Design the rib that ties a machine bed to its foot plate. The bed is a steel tube, 150 mm square with 10 mm outer corner radii, lying on the plate. The plate is 135 mm wide, 15 mm thick and stands out 110 mm beyond the tube's side. The rib stands upright on the plate's centreline, against that side.

Two M16 anchors sit 70 mm out from the tube, 38 mm to either side of the centreline, and their nuts must stay within reach of a wrench from above. The floor pushes the overhanging plate up with at most 3.4 kN, acting 55 mm from the tube. Four ribs go into each machine, 160 a year. Indoor use, painted with the bed.

Stress doesn't size this piece: 3,400 N x 55 mm is 187 N m, and a 15 mm plate 125 mm high takes that with 4.8 MPa. Weld access and the anchors do.

I cut it by laser from 15 mm S235, so that it welds to tube and plate alike. It reaches 100 mm out, which leaves 10 mm of plate for the weld to run round its end. Its height of 125 mm ends on the tube's flat side, 15 mm below the start of the upper corner radius.

The outer edge slopes from 19 mm high at the tip to a 15 mm wide top. That removes metal where the bending moment is small and opens the space above the anchors. The blunt tip and top also give the welds full edges to end on, where a sharp point would burn away. At 15 mm thick, the rib's faces stay 30.5 mm from the anchors' centres.

The part in FreeCAD (millimetres):

```python
"""Bed rib, drawn lying flat: x runs out from the tube's side, y up from the plate's top, and z = 0 is the plate's centreline."""

import FreeCAD as App
import Part
from FreeCAD import Vector

FOOT_T = 15
RIB_H = 125
RIB_D = 100


def make_bed_rib():
    points = [(0, 0), (RIB_D, 0), (RIB_D, 19), (15, RIB_H), (0, RIB_H)]
    corners = [Vector(x, y, -FOOT_T / 2) for x, y in points]
    profile = Part.Face(Part.makePolygon(corners + corners[:1]))
    return profile.extrude(Vector(0, 0, FOOT_T))


result = make_bed_rib()
Part.show(result)
```
